Please design the bracket that holds a front castor on an indoor delivery robot. The chassis is a welded steel base plate with upright side frames. Take the base plate's top and the castor's swivel axis as datum.

The castor's top plate bolts up against a face 72 mm above the datum, with four M8 screws at 61.5 mm across and 51.5 mm along the robot. The castor swings freely within a radius of 70 mm below that face, and the base plate is cut away there. The side frame's outer face is 67 mm inboard of the swivel; beside the castor the frame is cut away up to 42 mm above the base plate, so that the wheel swings under it. Solid base plate is available from 70 mm behind the swivel. A cover lies 142 mm above the base plate, and the front apron starts 83 mm ahead of the swivel.

Over a bump one castor may briefly carry half of the loaded robot, 690 N. We build 100 a year.

The castor needs a flat shelf 72 mm up, with nothing inside its 70 mm swing. I bend one strip of 3 mm S235 into a leg, a shelf and a lip. The leg stands on the base plate with its near face 74 mm behind the swivel, so the castor clears it by 4 mm.

The strip is 134 mm wide, 67 mm each side of the swivel. Its inboard edge therefore meets the side frame and is welded to it as well as to the base plate. The castor's load tries to bend the shelf about that edge. The leg below and the lip above act as flanges against it. The lip's top is 102 mm above the base plate, well under the cover.

Four 9 mm holes take the M8 screws. The bracket is symmetrical, so one part serves left and right.

The part in FreeCAD (millimetres):

```python
"""Castor bracket. A leg on the base plate, the castor's shelf, and a stiffening lip that stays below the cover.

z is measured from the ground, so the base plate's top lies at z = 28. The swivel axis stands at x = 0, y = 320, and +y points to the robot's front.
"""

import FreeCAD as App
import Part
from FreeCAD import Vector

APRON_Z = 25
CASTOR_X = 210
CASTOR_Y = 320
CASTOR_H = 100
CASTOR_HOLES = (61.5, 51.5)
T, BEND_R = 3, 3
FLOOR_Z = APRON_Z + T
FRAME_X = 140
BRACKET_Y, BRACKET_LIP_Y, BRACKET_LIP_H = 243, 372, 30
CLEAR = {3: 3.4, 4: 4.5, 5: 5.5, 6: 6.6, 8: 9}  # ISO 273, medium
SIDES = (1, -1)


def grid(pitch, about=(0, 0)):
    """The corners of a hole pattern."""
    return [(about[0] + i * pitch[0] / 2, about[1] + j * pitch[1] / 2) for i in SIDES[:1 + bool(pitch[0])] for j in SIDES[:1 + bool(pitch[1])]]


half_width = CASTOR_X - FRAME_X - T
section = [
    (BRACKET_Y, FLOOR_Z),
    (BRACKET_Y + T, FLOOR_Z),
    (BRACKET_Y + T, CASTOR_H),
    (BRACKET_LIP_Y, CASTOR_H),
    (BRACKET_LIP_Y, CASTOR_H + BRACKET_LIP_H),
    (BRACKET_LIP_Y - T, CASTOR_H + BRACKET_LIP_H),
    (BRACKET_LIP_Y - T, CASTOR_H + T),
    (BRACKET_Y, CASTOR_H + T),
]
profile = Part.makePolygon([Vector(-half_width, y, z) for y, z in section + section[:1]])
bracket = Part.Face(profile).extrude(Vector(2 * half_width, 0, 0))

# The bends, inside and outside
inside = [(BRACKET_Y + T, CASTOR_H), (BRACKET_LIP_Y - T, CASTOR_H + T)]
outside = [(BRACKET_Y, CASTOR_H + T), (BRACKET_LIP_Y, CASTOR_H)]
for radius, corners in ((BEND_R, inside), (BEND_R + T, outside)):
    edges = [e for e in bracket.Edges if any(e.CenterOfMass.distanceToPoint(Vector(0, y, z)) < 0.01 for y, z in corners)]
    bracket = bracket.makeFillet(radius, edges)

holes = [Part.makeCylinder(CLEAR[8] / 2, T + 2, Vector(x, y, CASTOR_H - 1)) for x, y in grid(CASTOR_HOLES, (0, CASTOR_Y))]
bracket = bracket.cut(holes)

result = bracket
Part.show(result)
```
